A plastic skirt surrounds the robot's round chassis. Four of these lugs tie the two together, so 4,000 a year.

Take the chassis's centre and its top face as datum.
- Chassis: 2 mm steel with a 3.4 mm hole at radius 172. An M3 × 6 screw comes up through it from below.
- Skirt: PC-ABS, its inner wall at radius 190.6 at the chassis's top, leaning inward 1° as it rises. Its outside is on show and must stay unmarked.
- Waist guard: a fixed flange over the chassis's back half, out to radius 184. Its underside is 198.6 mm above the chassis's top.

With the screws out, the skirt lifts straight up and takes the lugs along. Caretakers will do this many times.

People will lift the 12 kg robot by its skirt. Assume that two lugs carry it, 60 N each.

The skirt's outside must stay clean, so nothing may pass through it and no thick boss may cause a sink mark. I make the lug a separate moulding and bond it inside. It is PC-ABS like the skirt, so one adhesive suits both.

The bonded pad follows the skirt's curve and lean. It is 18 mm wide at the foot and 22 mm high. The 60 N acts about 18 mm from the screw: 1,080 N·mm. Over the pad's height that gives a peel stress of 6 × 1,080 / (17 × 22²) = 0.8 MPa. The pad thins from 2.9 mm to 2.1 mm at its top.

A boss, 10 mm high, stands on the chassis. Its blind hole takes a heat-set M3 insert, because a thread in plastic would wear with repeated removal. A 2 mm rib joins boss and pad, with its top sloping at 45° so that it is deepest at the pad. Everything draws from the mould in one direction.

The lug reaches in to radius 168, under the waist guard. The two rear lugs meet the guard after a lift of about 182 mm, so the skirt slides up but not right off. With the torso on, it stops sooner: the main switch, clipped into the skirt's side, reaches in to radius 177 and meets the torso's hem, at radius 182.5, after about 97 mm. To take it off, the torso and the guard must come off first.

CAD program (CadQuery, mm):

```python
"""Skirt lug."""

import math
import cadquery as cq

DRAFT = 1
THIN = 2
GLUE_GAP = 0.1
SKIRT_R = 194
SKIRT_Z = 25
SKIRT_WALL = 3.3
LUG_R = 172
LUG_W = 18
LUG_H = 22
INSERT_D = 4
INSERT_L = 6
CHASSIS_Z = 26
DECK = CHASSIS_Z + THIN


def tan(degrees):
    return math.tan(math.radians(degrees))


def drafted(d, length, draft=DRAFT):
    """A round post that hangs from z = 0, where it is d across, and widens toward its root."""
    return (
        cq.Workplane("XY", origin=(0, 0, -length))
        .circle(d / 2 + length * tan(draft))
        .extrude(length, taper=draft)
    )


def tapered(width, height, radius, z0, z1, draft=DRAFT):
    """A rounded block that narrows from z0 to z1."""
    outline = cq.Sketch().rect(width, height).vertices().fillet(radius)
    return cq.Workplane("XY", origin=(0, 0, z0)).placeSketch(outline).extrude(z1 - z0, taper=draft)


LUG_BACK, LUG_BOSS = SKIRT_R - SKIRT_WALL - 3, (8.4, 10)


def insert_hole():
    """The 4 mm hole of a standard M3 heat-set insert, whose 4.6 mm knurl melts into it."""
    return drafted(INSERT_D - 0.1, INSERT_L + 2, 0.6 * DRAFT).translate((LUG_R, 0, DECK + INSERT_L + 2))


def make_skirt_lug():
    """Bonded inside the hem and screwed to the chassis from below. With its four screws out, the skirt slides up.

    z = 0 is the floor, on the chassis's axis; the chassis's top is at DECK, z = 28. The lug lies toward +X.
    """
    (boss_d, boss_h), top = LUG_BOSS, DECK + LUG_H
    rib_end = LUG_BACK + 1
    rib_side = (
        cq.Workplane("XZ")
        .polyline([
            (LUG_R, DECK),
            (rib_end, DECK),
            (rib_end, top - 1),
            (LUG_R, top - 2 - (LUG_BACK - LUG_R)),
        ])
        .close()
        .extrude(2, both=True)
    )
    rib = (
        cq.Workplane("YZ", origin=(LUG_R, 0, 0))
        .polyline([(-1, DECK), (1, DECK), (0.7, top), (-0.7, top)])
        .close()
        .extrude(rib_end - LUG_R)
        .intersect(rib_side)
    )

    # widest at the hem, for draft
    inside_r = SKIRT_R - (SKIRT_WALL + GLUE_GAP / 2) / math.cos(math.radians(DRAFT)) - (DECK - SKIRT_Z) * tan(DRAFT)
    skirt_inside = cq.Workplane("XY", origin=(0, 0, DECK)).circle(inside_r).extrude(LUG_H + 1, taper=DRAFT)

    return (
        rib.union(tapered(10, LUG_W, 1, DECK, top).translate((LUG_BACK + 5, 0, 0)))
        .intersect(skirt_inside)
        .union(drafted(boss_d, boss_h).translate((LUG_R, 0, DECK + boss_h)))
        .cut(insert_hole())
    )


result = make_skirt_lug()
```
